An inspection opening of 68 mm in the side of a pump's coupling cover needs a removable lid with a window, through which the user sees whether the coupling turns; inside are vacuum and PFPE oil, outside is air. With the opening's axis as datum, the cover's flat pad has an O-ring groove from 74 to 81 mm in diameter and 1.9 mm deep for a 2.5 mm cord, and the window's axis lies 14 mm toward the motor, with a glass of 32 x 4 mm on a 26 x 2.5 mm O-ring under a 45 mm square bezel, whose four M5 screws stand on a 32.5 mm square and reach 10 mm into the lid. Other parts leave 54 mm toward the motor, 54.5 mm away from it and 56 mm up and down, and 800 lids are made a year.

Air presses the lid onto its seal with at most 5,150 mm² × 0.1 MPa = 515 N, so thickness is a matter of threads rather than strength. The bezel's M5 threads are 11.5 mm deep and their drilled holes 13.9 mm. In a 16 mm plate these stop 2.1 mm short of the vacuum side, and no screw becomes a leak.

The plate is 107 mm square. Eight M6 screws, at the corners and mid-sides of a 92 mm square, pull it flat onto the cord. The nearest holes clear the O-ring groove by 2.2 mm. Their heads are sunk 6 mm and lie flush.

In the window's recess, a ring-shaped lip stands inside the O-ring and keeps the vacuum from pulling it inward. The lip ends 0.3 mm below the glass, so the glass rests on rubber only.

I mill it from 6061-T6 plate, with the sealing face cut last, and paint only the outside.

The part in build123d (millimetres):

```python
"""Side plate."""

from build123d import *

M5 = (5, 0.8)
M6_CLEAR = 6.6
SIDE_PLATE = 107
SIDE_PLATE_T = 16
SIDE_PLATE_CORNER = 7
SIDE_SCREWS, SIDE_SINK_D, SIDE_SCREW_SINK = 46, 12, 6
TURN_WINDOW_SHIFT = 14
BEZEL_SCREWS = 32.5
WINDOW_D = 26
GLASS_D = 32
GLASS_T = 4
SMALL_GLAND = 1.9
BEZEL_THREAD = 11.5
REFLECTOR_H = 7
DOWN = (Align.CENTER, Align.CENTER, Align.MAX)


def square_of(pitch):
    return [Pos(x * pitch / 2, y * pitch / 2) for x in (-1, 1) for y in (-1, 1)]


HATCH_HOLES = [Pos(x * SIDE_SCREWS, y * SIDE_SCREWS) for x in (-1, 0, 1) for y in (-1, 0, 1) if x or y]
TURN_WINDOW = Pos(-TURN_WINDOW_SHIFT, 0, SIDE_PLATE_T)


def outline(points, plane=Plane.XY):
    """A closed sketch; a third number rounds that corner."""
    with BuildSketch(plane) as sketch:
        Polygon(*[p[:2] for p in points], align=None)
        for p in points:
            if len(p) > 2:
                fillet(sketch.vertices().sort_by_distance((p[0], p[1], 0))[0], p[2])
    return sketch.sketch


def turned(points, mode=Mode.ADD):
    """Revolves an (r, z) section about z."""
    revolve(outline(points, Plane.XZ), Axis.Z, mode=mode)


def drilled(places, d, depth):
    with Locations(*places):
        Cylinder(d / 2, depth, align=DOWN, mode=Mode.SUBTRACT)


def tapped(places, thread, depth):
    """A blind thread; the core hole runs three pitches further."""
    d, pitch = thread
    core, floor = round(d - pitch, 1) / 2, -depth - 3 * pitch
    with BuildPart(mode=Mode.PRIVATE) as hole:
        turned([(0, 0), (d / 2, 0), (d / 2, -depth), (core, -depth), (core, floor), (0, floor)])
    with Locations(*places):
        add(hole.part, mode=Mode.SUBTRACT)


def window_bores(wall, reflector=True):
    """Diameters and depths of the bore, of the lip that backs the O-ring against the vacuum, and of the recess for glass and O-ring.
    The pump's other windows have a loose bright cup, the reflector, in place of the lip."""
    return {WINDOW_D - 4: wall, WINDOW_D: GLASS_T + (REFLECTOR_H + 0.2 if reflector else 0.3), GLASS_D + 0.5: GLASS_T + SMALL_GLAND}


def window_seat(place, wall, reflector=True):
    """Recesses for glass and O-ring, and the bezel's four threads."""
    (bore, _), (seat, level), (glass, gland) = [(d / 2, -depth) for d, depth in window_bores(wall, reflector).items()]
    with BuildPart(mode=Mode.PRIVATE) as recess:
        turned([(0, 0), (glass, 0), (glass, gland), (seat, gland), (seat, level), (bore, level), (bore, -wall), (0, -wall)])
    add(place * recess.part, mode=Mode.SUBTRACT)
    tapped([place * p for p in square_of(BEZEL_SCREWS)], M5, BEZEL_THREAD)


holes = [Pos(0, 0, SIDE_PLATE_T) * p for p in HATCH_HOLES]
with BuildPart() as plate:
    with BuildSketch():
        RectangleRounded(SIDE_PLATE, SIDE_PLATE, SIDE_PLATE_CORNER)
    extrude(amount=SIDE_PLATE_T)
    drilled(holes, M6_CLEAR, SIDE_PLATE_T)
    drilled(holes, SIDE_SINK_D, SIDE_SCREW_SINK)
    window_seat(TURN_WINDOW, SIDE_PLATE_T, reflector=False)

result = plate.part
```
